Motor leads lie coiled behind a shaft that turns at 24,000 rpm, and this part keeps the two apart. It sits on a flat steel face, the datum, over a 32 mm bearing bore; a screw head on the shaft, 19 mm across, stands 3.5 mm proud of that face. Three M3 threads lie on a 21 mm radius at 0, 120 and 240 degrees. Leads rise from the face at 160 to 200 degrees, and an earth screw stands at 55 degrees, both 23 to 24.5 mm from the axis. The part must also anchor the lead bundle, 5.6 mm thick, at 300 degrees and 22 mm radius, with a cable tie up to 3 mm wide. A wall surrounds everything at 28 mm radius. Yearly need 2,000; only a simple tool is affordable.

It must insulate, resist flame beside live leads and include a tie anchor. Moulding gives all three in one piece, in flame-retardant glass-filled nylon.

A 36 mm disc, 2 mm thick, covers the bore. Its dome, 6.5 mm high with a 2 mm wall, clears the turning screw head by 1 mm. The dome's sides slope 10 degrees for release, and its top edge is rounded so the leads slide over it. Three 8 mm wide ears reach the screws and leave the lead holes and the earth screw free.

The anchor is a bar on two legs at the rim, centred on 22 mm radius at 300 degrees, midway between two ears. Its opening is 4 mm wide for the 3 mm tie, which goes down behind the bar and out underneath. The bar is open below and behind, so the tool opens straight, without a slide.

CAD program (FreeCAD, mm):

```python
"""Bearing cover."""

import math

import FreeCAD as App
import Part
from FreeCAD import Vector

COVER_D, COVER_T, DOME_D, DOME_H, EAR_W = 36, 2, 29, 6.5, 8
LOOP_R = 22
TIE_ANGLE = 300
BRIDGE_W, BRIDGE_H, TIE_SLOT_W = 4, 4, 4  # tie bridge on the bearing cover, for a tie up to 3 wide


def polar(r, angles):
    return [(r * math.cos(math.radians(a)), r * math.sin(math.radians(a))) for a in angles]


def circle_of(r, count, start=0):
    return polar(r, [start + i * 360 / count for i in range(count)])


M3_HOLE = 3.4
COVER_HOLES = circle_of(21, 3)


def xz_prism(points, width):
    """A profile in XZ, extruded to the given width about y = 0."""
    corners = [Vector(x, -width / 2, z) for x, z in points]
    face = Part.Face(Part.makePolygon(corners + corners[:1]))
    return face.extrude(Vector(0, width, 0))


def tie_bridge():
    """A bar on two legs at the cover's rim: the tie goes down behind it and out underneath."""
    root, back, tip = COVER_D / 2 - COVER_T, LOOP_R - BRIDGE_W / 2, LOOP_R + BRIDGE_W / 2
    bridge = xz_prism(
        [(root, 0), (tip, 0), (tip, BRIDGE_H), (back, BRIDGE_H), (COVER_D / 2, COVER_T), (root, COVER_T)],
        TIE_SLOT_W + 2 * COVER_T,
    )
    top_sides = [
        e for e in bridge.Edges
        if e.CenterOfMass.z > BRIDGE_H - 0.01 and abs(e.CenterOfMass.y) > TIE_SLOT_W / 2
    ]
    bridge = bridge.makeFillet(COVER_T / 2, top_sides)
    slot = xz_prism(
        [(root, 0), (tip, 0), (tip, COVER_T), (back, COVER_T), (back, BRIDGE_H), (root, BRIDGE_H)],
        TIE_SLOT_W,
    )
    return bridge.cut(slot)


def ear(x, y):
    """A round-ended bar from the cover's centre to a screw hole."""
    end = Vector(x, y, 0)
    along = Vector(x, y, 0).normalize() * (EAR_W / 2)
    side = Vector(-along.y, along.x, 0)
    sides = Part.makePolygon([end + side, side, side * -1, end - side])
    tip = Part.Arc(end - side, end + along, end + side).toShape()
    return Part.Face(Part.Wire(sides.Edges + [tip])).extrude(Vector(0, 0, COVER_T))


def tapered(radius, height):
    """A round boss that narrows by 10 degrees."""
    return Part.makeCone(radius, radius - height * math.tan(math.radians(10)), height)


cover = Part.makeCylinder(COVER_D / 2, COVER_T)
cover = cover.multiFuse([ear(x, y) for x, y in COVER_HOLES]).removeSplitter()

dome = tapered(DOME_D / 2, DOME_H)
dome = dome.makeFillet(COVER_T, [e for e in dome.Edges if e.CenterOfMass.z > DOME_H - 0.01])
cover = cover.fuse(dome).removeSplitter()
cover = cover.cut(tapered(DOME_D / 2 - COVER_T, DOME_H - COVER_T))

rims = [
    e for e in cover.Edges
    if round(e.CenterOfMass.z, 2) in (COVER_T, DOME_H - COVER_T)
    and all(math.hypot(v.X, v.Y) < DOME_D / 2 for v in e.Vertexes)
]
cover = cover.makeFillet(COVER_T / 4, rims)

for x, y in COVER_HOLES:
    cover = cover.cut(Part.makeCylinder(M3_HOLE / 2, COVER_T, Vector(x, y, 0)))

bridge = tie_bridge()
bridge.rotate(Vector(0, 0, 0), Vector(0, 0, 1), TIE_ANGLE)

result = cover.fuse(bridge).removeSplitter()
Part.show(result)
```
